Design the screw that turns a gear's torque into thrust in a heavy rod actuator. Positions are measured from the front face of its radial bearing.

Rearward, all on a 15 mm bore:
- radial bearing, 0 to 9 mm
- spacer, then a gear at 22 to 34 mm, driven by a 5 x 5 x 12 mm square-ended key
- thrust bearings at 34 to 46 and 51 to 63 mm, with a plain bush between them that steadies the screw
- M15 x 1 locknut, 63 to 71.6 mm, which sets the row's end play

Forward:
- a bronze nut, Tr 20 x 4 and 44 mm long, sweeps from 9 to 203 mm
- a plastic guide disc, with a recess 12.1 mm wide and 3 mm deep, is held on the tip by an M6 x 16 screw
- ahead of the nut, screw and disc run inside a 25 mm bore

Loads: 12,000 N peak in push and pull, with 27 N m. The screw must hold its load at rest. Duty is 1 minute in 10, greased, in a sealed case. 4,000 a year.

The screw is turned in one piece from C45. The journal comes first, then the trapezoidal thread is cut against the tailstock, then the keyway is milled.

With a lead of 4 mm on a mean diameter of 18, the thread locks above a friction of 0.07. It is 195 mm long and ends in a 6 mm relief, where the tool runs out. The weakest section is at the keyway, in pull: 12,000 N on 162 mm² is 74 MPa, and 27 N m on the 12 mm circle left is 80 MPa in shear, together under 160 MPa.

A 20 mm shoulder stops the radial bearing. Push goes from it through inner ring, spacer and gear into the front thrust bearing; pull goes through the locknut.

The keyway is 3 mm deep and 17 mm long, so that the 12 mm key lies between its round ends. The tip has a 12 x 3 mm pilot and a tapped M6 hole for the guide disc.

The model, in CadQuery:

```python
"""Lead screw.

z runs rearward from the foot of the tip's pilot; the front face of the radial bearing is at z = 205.
Names that end in _Z are stations from the actuator's front face, on which that bearing face is at 228.
"""

from math import radians, tan
import cadquery as cq

PITCH = {3: 0.5, 4: 0.7, 5: 0.8, 6: 1}
FLANK = 15  # ISO 2904 trapezoidal threads
SCREW_D, LEAD, SCREW_Z, THREAD_L, RELIEF_L = 20, 4, 23, 195, 6
JOURNAL_D = 15
BEARING_Z = 228
SCREW_END_Z = 300.2
TIP_PILOT_D = 12
TIP_PILOT_L = 3
TIP_TAP = 14
GEAR_Z, GEAR_L, KEY, KEY_L, KEY_DEPTH = 250, 12, 5, 12, 3


def half_section(*points):
    """The half section of a round piece, from (radius, z) corners."""
    return cq.Workplane("XZ").polyline(points).close()


def drill_depth(size, depth):
    return depth + 2 * PITCH[size]


def tapped(size, depth):
    """A blind tapped hole down from z = 0: the thread at its major diameter over the core hole."""
    r, core, deep = size / 2, (size - PITCH[size]) / 2, drill_depth(size, depth)
    section = half_section((0, 0), (r, 0), (r, -depth), (core, -depth), (core, -deep), (0, -deep - core * tan(radians(20))))
    return section.revolve(360, (0, 0, 0), (0, 1, 0))


def groove_width(d, lead, r):
    """The width at radius r of a trapezoidal thread's groove, with its share of the flank play."""
    above = r - (d - lead / 2) / 2
    return lead / 2 + 0.05 + 2 * tan(radians(FLANK)) * above


def groove_root(d, lead):
    return (d - lead) / 2 - 0.25


def thread_groove(d, lead):
    """One turn of a right-hand trapezoidal groove, which starts on +X at z = 0."""
    root, mouth = groove_root(d, lead), d / 2 + 0.3
    a, b = (groove_width(d, lead, r) / 2 for r in (root, mouth))
    path = cq.Wire.makeHelix(lead, lead, d / 2)
    return half_section((root, -a), (mouth, -b), (mouth, b), (root, a)).sweep(path, isFrenet=True)


SCREW_ROOT, SCREW_SHOULDER, SCREW_L = groove_root(SCREW_D, LEAD) - 0.15, BEARING_Z - SCREW_Z, SCREW_END_Z - SCREW_Z
SCREW_FRONT = [(TIP_PILOT_D / 2 - 0.3, -TIP_PILOT_L), (TIP_PILOT_D / 2, 0.3 - TIP_PILOT_L), (TIP_PILOT_D / 2, 0), (SCREW_ROOT, 0), (SCREW_D / 2, 2), (SCREW_D / 2, THREAD_L), (SCREW_ROOT, THREAD_L),
               (SCREW_ROOT, THREAD_L + 1)]
SCREW_REAR = [(SCREW_ROOT, THREAD_L + 1), (SCREW_ROOT, THREAD_L + RELIEF_L), (SCREW_D / 2, THREAD_L + RELIEF_L), (SCREW_D / 2, SCREW_SHOULDER), (JOURNAL_D / 2, SCREW_SHOULDER),
              (JOURNAL_D / 2, SCREW_L - 0.8), (JOURNAL_D / 2 - 0.8, SCREW_L)]


def keyway(width, length, floor, z):
    """A DIN 6885 keyway on +X with its middle at z."""
    return cq.Workplane("YZ", origin=(floor, 0, z)).slot2D(length, width, 90).extrude(width)


def threaded(blank, d, lead, z0, z1):
    """Blank with a trapezoidal groove cut from z0 to z1; the groove crosses +X at z = 0."""
    first, last = int(z0 // lead) - 1, int(z1 // lead) + 1
    turn = thread_groove(d, lead).val()
    turns = [turn.moved(cq.Location((0, 0, k * lead))) for k in range(first, last + 1)]
    return cq.Workplane(obj=blank.val().cut(*turns))


def screw_blank(outline):
    """One length of the screw, turned from its outline."""
    return half_section((0, outline[0][1]), *outline, (0, outline[-1][1])).revolve(360, (0, 0, 0), (0, 1, 0))


# two lengths that meet in the relief: the one that takes the thread, and the rest
front, rear = screw_blank(SCREW_FRONT), screw_blank(SCREW_REAR)
result = (
    threaded(front, SCREW_D, LEAD, 0, THREAD_L)
    .union(rear)
    .cut(keyway(KEY, KEY_L + KEY, JOURNAL_D / 2 - KEY_DEPTH, GEAR_Z + GEAR_L / 2 - SCREW_Z))
    .cut(tapped(6, TIP_TAP).rotate((0, 0, 0), (1, 0, 0), 180).translate((0, 0, -TIP_PILOT_L)))
)
```
